Background: a machine's electrics are mounted and wired on the bench, then put into their cabinet as one unit. This plate carries them. 60 a year.

- It enters through an opening 386 x 520 mm and screws to four M6 bosses, 15 mm high, on a 360 x 396 mm rectangle.
- About 4 kg of devices on the front, fixed and changed from the front only.
- Places across and up from the middle, in mm. M4: device rail ±168, 140; wire duct ±168, 50; two drivers at -15 and 55, each at 11 and -131; print controller 135, at -79 and -181; supply carrier -115 ±64, -92.5 ±55. M3: circuit board 135 ±35, -25 ±25.
- The supply carrier lies flat, with four screw heads 7.6 mm across and 2.2 mm high behind it, at -115 ±25, -92.5 ±75.
- Dry, closed cabinet.

The opening sets the width: at 380 mm the plate passes straight in with 3 mm a side. It is 420 mm high, which leaves 12 mm beyond the boss screws.

Inside a dry cabinet stainless would be wasted, so it is laser-cut from 1.5 mm galvanised sheet and needs no paint.

Once it is in place nobody can reach its back, and 1.5 mm holds only two turns of an M4 thread. Each M4 and M3 place therefore gets a nut clinched into the back. The plate has fourteen 5.4 mm holes for M4 nuts and four of 4.2 mm for M3. The nuts stand out by 2 mm at most, well within the 15 mm behind.

Four 10 mm holes let the supply carrier's screw heads sink in, so that it lies flat. The boss holes are 7 mm, which gives M6 screws play for bosses that are not quite in place.

The part in CadQuery (millimetres):

```python
"""Backplate."""

import cadquery as cq

SIDES = (-1, 1)
CLINCH_NUT = {3: (4.2, 6.3, 1.5), 4: (5.4, 7.9, 2)}  # shank, across, high
CORNER_R = 3
WIDE_CLEAR = {5: 6, 6: 7}
BACK_W = 380
BACK_H = 420
BACK_T = 1.5
BACK_SCREWS = (360, 396)
DIN_UP = 140
DUCT_UP = 50
STRIP_SCREWS = 336
SUPPLY_AT = (-115, -92.5)
SUPPLY_HOLES = (50, 150)
SUPPLY_SCREWS = (128, 110)
HEAD_RELIEF = 10
DRIVERS_AT = ((-15, -60), (55, -60))
DRIVER_HOLES = 142
PRINTER_AT = (135, -130)
PRINTER_HOLES = 102
BOARD_AT = (135, -25)
BOARD_HOLES = (70, 50)


def corners(width, height, middle=(0, 0)):
    return [(middle[0] + s * width / 2, middle[1] + t * height / 2) for s, t in ((-1, -1), (1, -1), (1, 1), (-1, 1))]


def drill(body, places, d, depth):
    """Holes into the faces at the places."""
    return body.cut(cq.Workplane("XY").pushPoints(places).circle(d / 2).extrude(-depth))


def backplate_threads():
    """(place, size) of each clinch nut."""
    places = [(s * STRIP_SCREWS / 2, up) for up in (DIN_UP, DUCT_UP) for s in SIDES]
    places += [(x, y + s * DRIVER_HOLES / 2) for x, y in DRIVERS_AT for s in SIDES]
    places += [(PRINTER_AT[0], PRINTER_AT[1] + s * PRINTER_HOLES / 2) for s in SIDES] + corners(*SUPPLY_SCREWS, SUPPLY_AT)
    return [(p, 4) for p in places] + [(p, 3) for p in corners(*BOARD_HOLES, BOARD_AT)]


plate = cq.Workplane("XY").rect(BACK_W, BACK_H).extrude(-BACK_T).edges("|Z").fillet(CORNER_R)
plate = drill(plate, corners(*BACK_SCREWS), WIDE_CLEAR[6], BACK_T)
plate = drill(plate, corners(*SUPPLY_HOLES, SUPPLY_AT), HEAD_RELIEF, BACK_T)
for place, m in backplate_threads():
    plate = drill(plate, [place], CLINCH_NUT[m][0], BACK_T)

result = plate
```
